On a VTOL drone the left lift motor tilts from 12° aft to 90° forward. This part joins its tilt servo and cradle to the boom behind. Zero is the tilt axis, which runs spanwise at the motor's centre; mm.

- Boom: face 13.5 aft, 15 x 13.9, centred 2.05 down. Behind the face it widens evenly, to 19.4 at 55 aft. Its socket is 11.3 wide, 10.3 high and 17.5 deep, with a 2.5 cross hole 23.5 aft, 1.3 down.
- Servo: case 12 x 23, centred 5.5 down; lugs seat at 0 and screw on from outboard, 8.5 up and 19.5 down.
- Cradle: plate 24 across, underside 20 up. Inner cheek 12.6 to 15.6 inboard, 9 wide, with a tail 4 wide reaching 7.3 down. A 3 mm pin points inboard from it, for a flanged bearing 3 x 6 x 2.5.
- Three 1.8 mm motor wires drop past at 12.8 aft, 12.2 inboard.
- Travel must end within 3° beyond each limit, with the servo stalled at 0.3 N m.
- Thrust 6.2 N. 100 a year.

The cradle needs a bearing on the side away from the servo, or the servo's shaft carries the motor alone. So the bracket has two arms. A 2.5 mm plate surrounds the servo, with 6 mm deep bosses for its screws. Inboard, a frame 9 mm high, rooted along the neck, carries a 2.8 mm rail with the bearing. The gap between them is the wires' way down.

One lug stops both ends of the travel. At 13° aft the cheek's side meets it, and at 91° forward the cheek's tail does. Forward, a stalled servo presses on it with 0.3 N m / 7.3 mm = 41 N. Aft, the lever is shorter, so the cradle's plate also lands on a 1.5 mm rest on the servo plate, which shares the load.

The stops are filed to fit. Printed to size for 15° aft and 93.2° forward, they would leave nothing of the 3° allowed: 0.2 mm of sintering error at 7.3 mm adds 1.6°, and the stalled servo bends the rail by about 0.5°, so the travel could end 5° past its limit. So the lug's front and underside and the rest each have 0.5 mm more, which stops the cradle too early. At assembly they are filed until it stops 1° beyond each limit, aft on lug and rest together. Forward that takes off about 0.23 mm, so a print 0.2 mm short still leaves something to file. With the rail's 0.5°, a stalled servo then ends the travel about 1.5° beyond its limit.

An 11 x 10 mm spigot, 16.5 long, enters the boom and is held by one cross screw, so the unit can be changed.

I sinter it in PA12, lying on its side so that the bearing's seat comes out round, then ream the seat to 5.97 mm for a light press fit. The seat is drawn at 5.6 mm. At 5.95 mm the reamer would have only 0.02 mm to cut, and a print 0.1 mm too large would hold the bearing loosely.

The model, in build123d:

```python
"""Tilt bracket left."""

import math
from build123d import *

FIT = 0.3  # play of a printed socket on what it takes
GAP = 0.5  # between printed faces that move
LEAD_IN = 0.3  # chamfer at the mouth of a socket
WING_Z = 88.5
TILT_X = 156
TILT_Z = WING_Z + 6
BOOM_TOP, FAIRING_LOW = 10.9, -11
FRONT_BOOM = [(169.5, 15, -3, BOOM_TOP, 2.5), (211, 19.4, FAIRING_LOW, BOOM_TOP, 3.6)]


def between(a, b, share):
    return a + (b - a) * share


def span_plane(y, z=0.0):
    """An upright fore-and-aft plane: sketch x runs aft, sketch y up from z, and the normal points to the left."""
    return Plane((0, y, z), x_dir=(1, 0, 0), z_dir=(0, -1, 0))


TILT_SERVO = dict(long=23, wide=12, up=6, down=12, axis=6, ears=32.5, ear=2, pitch=28, hole=2.3, collar=11.6, rise=3, spline=4.8, stub=3)
PILOT = {1.7: 1.3, 2.2: 1.7}  # holes for thread-forming screws
CRADLE_Z = 20
INNER_CHEEK = (-15.6, -12.6)
CHEEK_HALF = 4.5
RAIL = (-19, -16.2)
FRAME_WINDOW_END, FRAME_END = 17.5, 32
FRAME_Z = (-7, 2)
BRACKET_SPIGOT = (11, 10, 16.5)
BRACKET_SCREW = (23.5, -11, -1.3)
BEARING, BEARING_FLANGE = (3, 6, 2.5), (7.2, 0.6)  # MF63ZZ
BEARING_SEAT, REAMED = BEARING[1] - 0.4, BEARING[1] - 0.03  # the seat as printed, with stock for the reamer, and as reamed for a light press fit
STOP_STOCK = 0.5  # on the lug's front and underside and on the rest; filed at assembly until the cradle stops 1 degree beyond each limit
STOP_Z, STOP_BACK = (2.4 - STOP_STOCK, 6.4), 9.4  # the lug that ends the tilt both ways
REST = 1.5  # length of the land on which the cradle's plate comes to rest at the aft stop
TILT_RANGE, OVERTRAVEL = (-12, 90), 3


def block(x, y, z):
    """A box between the limits given for each axis."""
    return Solid.make_box(abs(x[1] - x[0]), abs(y[1] - y[0]), abs(z[1] - z[0]), Plane((min(x), min(y), min(z))))


def round_bar(d, start, end):
    way = Vector(end) - Vector(start)
    return Solid.make_cylinder(d / 2, way.length, Plane(start, z_dir=way))


def lead_in(d, mouth, inward):
    """The cone that chamfers a bore's mouth."""
    return Solid.make_cone(d / 2 + LEAD_IN + 0.1, d / 2 - 0.1, LEAD_IN + 0.2, Plane(Vector(mouth) - Vector(inward) * 0.1, z_dir=inward))


def about(middle, size):
    return middle - size / 2, middle + size / 2


def finished(builder):
    """The piece as one solid."""
    return builder.part.solids().sort_by(SortBy.VOLUME)[-1].fix()


def servo_ears(servo):
    middle = servo["axis"] - servo["long"] / 2
    return middle - servo["pitch"] / 2, middle + servo["pitch"] / 2


OUT = (0, 1, 0)
IN = (0, -1, 0)
BRACKET_Z = WING_Z + (FRONT_BOOM[0][2] + BOOM_TOP) / 2  # middle of the boom's front face
FLANGE_SEAT = RAIL[1] - BEARING_FLANGE[1]  # the bearing is shut in between this seat and the cradle


def make_tilt_bracket_right():
    servo, face = TILT_SERVO, FRONT_BOOM[0][0] - TILT_X
    wide, high, long = BRACKET_SPIGOT
    low_ear, top_ear = servo_ears(servo)
    half, aft = (servo["wide"] + GAP) / 2, math.radians(OVERTRAVEL - TILT_RANGE[0])
    boom_side = lambda x: -between(FRONT_BOOM[0][1], FRONT_BOOM[1][1], (x - face) / (FRONT_BOOM[1][0] - FRONT_BOOM[0][0])) / 2 - 0.05
    rest = [(x, CRADLE_Z / math.cos(aft) - x * math.tan(aft) + STOP_STOCK) for x in (face, face - REST)]
    with BuildPart() as bracket:
        # plate round the servo, with bosses for its ears and a rest for the cradle that keeps the blades off the wing
        with BuildSketch(span_plane(0)):
            Polygon((-half - 1.8, 6.6), (-half - 1.8, -17.8), (-3, -22), (3, -22), (half + 1.8, -17.8), (face, -9), *rest, (3, 11), (-3, 11), align=None)
        extrude(amount=2.5)
        with BuildSketch(span_plane(0)), Locations((0, top_ear), (0, low_ear)):
            Circle(2.4)
        extrude(amount=6)
        # neck and spigot
        with BuildSketch(Plane.YZ.offset(face)), Locations((0, BRACKET_Z - TILT_Z)):
            RectangleRounded(FRONT_BOOM[0][1], BOOM_TOP - FRONT_BOOM[0][2], FRONT_BOOM[0][4])
        extrude(amount=half + 0.6 - face)
        with BuildSketch(Plane.YZ.offset(face)), Locations((0, BRACKET_Z - TILT_Z)):
            Rectangle(wide, high)
        extrude(amount=long)
        chamfer(bracket.edges().group_by(Axis.X)[-1], 0.6)
        # the frame beside the boom: a web, rooted along the whole neck, and a rail that carries the bearing
        with BuildSketch(Plane.XY.offset(FRAME_Z[0])):
            with BuildLine():
                Polyline((FRAME_END, boom_side(FRAME_END)), (face, boom_side(face)), (face, -7), (half + 0.6, -7), (half + 0.6, -8.9), (FRAME_WINDOW_END - 1.2, -8.9),
                         (FRAME_WINDOW_END, -10.1), (FRAME_WINDOW_END, RAIL[1]), (FRAME_WINDOW_END, RAIL[0]), (22, RAIL[0]))
                ThreePointArc((22, RAIL[0]), (28, -15.3), (FRAME_END, boom_side(FRAME_END)))
            make_face()
        extrude(amount=FRAME_Z[1] - FRAME_Z[0])
        with BuildSketch(span_plane(RAIL[1])):
            Circle(5.2)
            Polygon((0, -5.2), (FRAME_WINDOW_END + 1, FRAME_Z[0]), (FRAME_WINDOW_END + 1, FRAME_Z[1]), (8.5, 4.4), (0, 5.2), align=None)
        extrude(amount=RAIL[1] - RAIL[0])
        # one lug stops the cradle at both ends of its travel
        with BuildSketch(span_plane(INNER_CHEEK[1] - 0.6)):
            Polygon(*[(CHEEK_HALF / math.cos(aft) + z * math.tan(aft) - STOP_STOCK, z) for z in STOP_Z[::-1]], *[(STOP_BACK, z) for z in STOP_Z], align=None)
        extrude(amount=INNER_CHEEK[1] - 0.6 - RAIL[0])
        with BuildSketch(span_plane(1)), Locations((0, servo["axis"] - servo["long"] / 2)):
            Rectangle(2 * half, servo["long"] + GAP)
        extrude(amount=8, mode=Mode.SUBTRACT)
        with Locations(span_plane(0)), Locations((0, top_ear), (0, low_ear)):
            Hole(PILOT[2.2] / 2, 7)
        with Locations(Plane((0, RAIL[1], 0), z_dir=OUT)):
            CounterBoreHole(BEARING_SEAT / 2, (BEARING_FLANGE[0] + FIT) / 2, BEARING_FLANGE[1], 3)
        add(lead_in(REAMED, (0, FLANGE_SEAT, 0), IN), mode=Mode.SUBTRACT)
        x, y, z = BRACKET_SCREW
        add([block(span, about(0, wide - 2.6), about(BRACKET_Z - TILT_Z, high - 2.6)) for span in ((0, x - 2.6), (x + 2.2, face + long + 1))], mode=Mode.SUBTRACT)  # lighten neck and spigot
        add([round_bar(4.5, (x, -25, z), (x, y, z)), round_bar(2.5, (x, y - 1, z), (x, -7, z)), round_bar(PILOT[2.2], (x, -7, z), (x, 7, z))], mode=Mode.SUBTRACT)
    return finished(bracket)


part = make_tilt_bracket_right()

with BuildPart() as left:
    add(part.mirror(Plane.XZ), clean=False)

result = left.part
```
